- Takes the power of a tiny motor to a crown gear at a right angle, for one rotor of a camera drone.
- Datum: the motor can's front face, on its axis.
- Motor shaft: 0.8 mm, knurled, ends at 2.0 mm. A boss 2.2 mm across reaches 0.5 mm.
- Crown gear: acetal, 17 teeth, module 0.3, 20 degrees, to turn 1.7 times slower. Its axis crosses at 4.6 mm. Its teeth lie between 1.55 and 2.15 mm, tips 1.3 mm below the motor's axis, web 2.1 mm below. Its hub begins at 3.05 mm. It may rise by 0.1 mm.
- The housing leaves a radius of 2.4 mm.
- Torque 0.85 mN m at most; 57,300 rpm at full thrust, greased.
- The motor can be backed from behind while parts are pushed on.
- 120,000 a year.

A ratio of 1.7 against 17 teeth gives 10 teeth. With so few, a standard tooth is undercut; the shift that avoids it is (17 − 10)/17 = 0.41 modules, and I use 0.4. The tip radius becomes 1.92 mm, which clears the web by 0.18 mm. The roots lie at 1.14 mm, so the crown gear's tips still have room when it rises.

I mould it in PA6, which runs well against acetal. At 0.85 mN m the tooth force is 0.85/1.5 = 0.57 N. On one tooth's tip, over 0.6 mm of width and a root 0.45 mm thick, that bends it with about 22 MPa, which nylon carries.

The 0.75 mm bore is pressed on the knurl. It is blind and 1.3 mm deep, so the shaft's end sets the position without a gauge. The pinion is 1.85 mm long: it covers the whole tooth band, stays 0.2 mm off the motor's boss and 0.5 mm off the hub. The gate sits in the middle of the closed end, which helps it run true.

The part in CadQuery (millimetres):

```python
"""Pinion. z runs away from the motor, from the open end, which lies 0.7 mm in front of the can; the U sizes count from the crown gear's axis toward the motor."""

import math
import cadquery as cq

MOTOR_U = 4.6
MOTOR_SHAFT_D = 0.8
MOTOR_SHAFT_L = 2
LEAD_IN = 0.15
MODULE = 0.3
PINION_TEETH = 10
PINION_SHIFT = 0.4
PRESSURE_ANGLE = 20
PINION_R = MODULE * (PINION_TEETH / 2 + 1 + PINION_SHIFT)
PINION_ROOT_R = PINION_R - 2.6 * MODULE  # both gears' roots are deep enough for the end play
PINION_U, PINION_L, PINION_GRIP = 2.05, 1.85, 0.05  # pressed on the shaft's knurl with about 30 N, until it meets the floor of the bore; its gate's stub has 0.5 to the crown gear's hub
PINION_DEPTH = PINION_U + PINION_L - MOTOR_U + MOTOR_SHAFT_L

pressure, pitch_r = math.radians(PRESSURE_ANGLE), MODULE * PINION_TEETH / 2
base_r = pitch_r * math.cos(pressure)
half_tooth = (math.pi / 2 + 2 * PINION_SHIFT * math.tan(pressure)) / PINION_TEETH + math.tan(pressure) - pressure
flank = []
for step in range(5):
    radius = base_r + (PINION_R - base_r) * step / 4
    roll = math.acos(base_r / radius)
    angle = half_tooth - math.tan(roll) + roll
    flank.append((radius * math.cos(angle), radius * math.sin(angle)))
foot = [c * 0.9 * PINION_ROOT_R / base_r for c in flank[0]]
opposite = [(x, -y) for x, y in flank]

tooth = (
    cq.Workplane("XY")
    .moveTo(foot[0], -foot[1])
    .lineTo(*opposite[0])
    .spline(opposite[1:], includeCurrent=True)
    .lineTo(*flank[-1])
    .spline(flank[-2::-1], includeCurrent=True)
    .lineTo(*foot)
    .close()
    .extrude(PINION_L)
)
pinion = cq.Workplane("XY").circle(PINION_ROOT_R).extrude(PINION_L)
for i in range(PINION_TEETH):
    pinion = pinion.union(tooth.rotate((0, 0, 0), (0, 0, 1), i * 360 / PINION_TEETH))

bore = MOTOR_SHAFT_D - PINION_GRIP  # opens toward the motor
pinion = pinion.cut(
    cq.Workplane("XZ")
    .polyline([
        (0, 0),
        (bore / 2 + LEAD_IN, 0),
        (bore / 2, LEAD_IN),
        (bore / 2, PINION_DEPTH),
        (0, PINION_DEPTH),
    ])
    .close()
    .revolve(360, (0, 0, 0), (0, 1, 0))
)

result = pinion
```
